The wire feeder on the robot's elbow is connected to the welding current. If its own insulation fails, current must still not reach the arm. Its steel bracket therefore stands off the elbow on four identical supports, which I'd like you to design.

The bracket's underside lies 16 mm above a milled aluminium pad. At each support an M8 screw passes down into the pad. The screw's hole in the bracket is 12 mm across, and an insulating washer already separates screw and bracket. The pad leaves room for 23 mm diameter.

The feeder weighs about 5 kg, but the screw counts for more: tightened to 6 N m, it presses each support with about 3.8 kN. Expect dust, oil and warmth from welding. At four a robot, that makes 1,600 a year.

The support must insulate and must not creep under a tight screw. A soft plastic would slowly let the preload go. Phenolic laminate is stiff, stands the warmth and insulates well. It is turned from rod, which suits a plain bush.

It is 16 mm long, as the bracket's height asks, and this is also the distance that current would have to creep along its outside. The shortest way is inside, though: from the edge of the bracket's 12 mm hole to the 8 mm screw, which is in contact with the arm, it is only (12 - 8) / 2 = 2 mm. That is enough for welding voltage, which stays below 150 V, as long as it is clean and dry there. The clamped faces keep dust and oil out, so they must be wiped clean before the support is fitted.

The outside is 22 mm, within the room on the pad. The bore is 9 mm, clear of the M8 screw. The bracket's 12 mm hole and the chamfer leave a ring from 12 to 21 mm to press on, 233 mm². The pressure is 3,800 / 233 = 16 MPa, which is low for laminate.

All edges have a 0.5 mm chamfer so that they do not chip. Both ends are alike, so it can't be fitted the wrong way round.

The model, in FreeCAD:

```python
"""Feeder spacer."""

import FreeCAD as App
import Part
from FreeCAD import Vector

CLEAR = {3: 3.4, 4: 4.5, 5: 5.5, 6: 6.6, 8: 9, 10: 11, 12: 13.5, 16: 18}
LEAD_IN = 0.5

SPACER_HIGH = 16


def bush(d, bore, length, edge=LEAD_IN):
    body = Part.makeCylinder(d / 2, length).cut(Part.makeCylinder(bore / 2, length))
    rims = [e for e in body.Edges if isinstance(e.Curve, Part.Circle)]
    return body.makeChamfer(edge, rims)


spacer = bush(22, CLEAR[8], SPACER_HIGH)

result = spacer
Part.show(result)
```
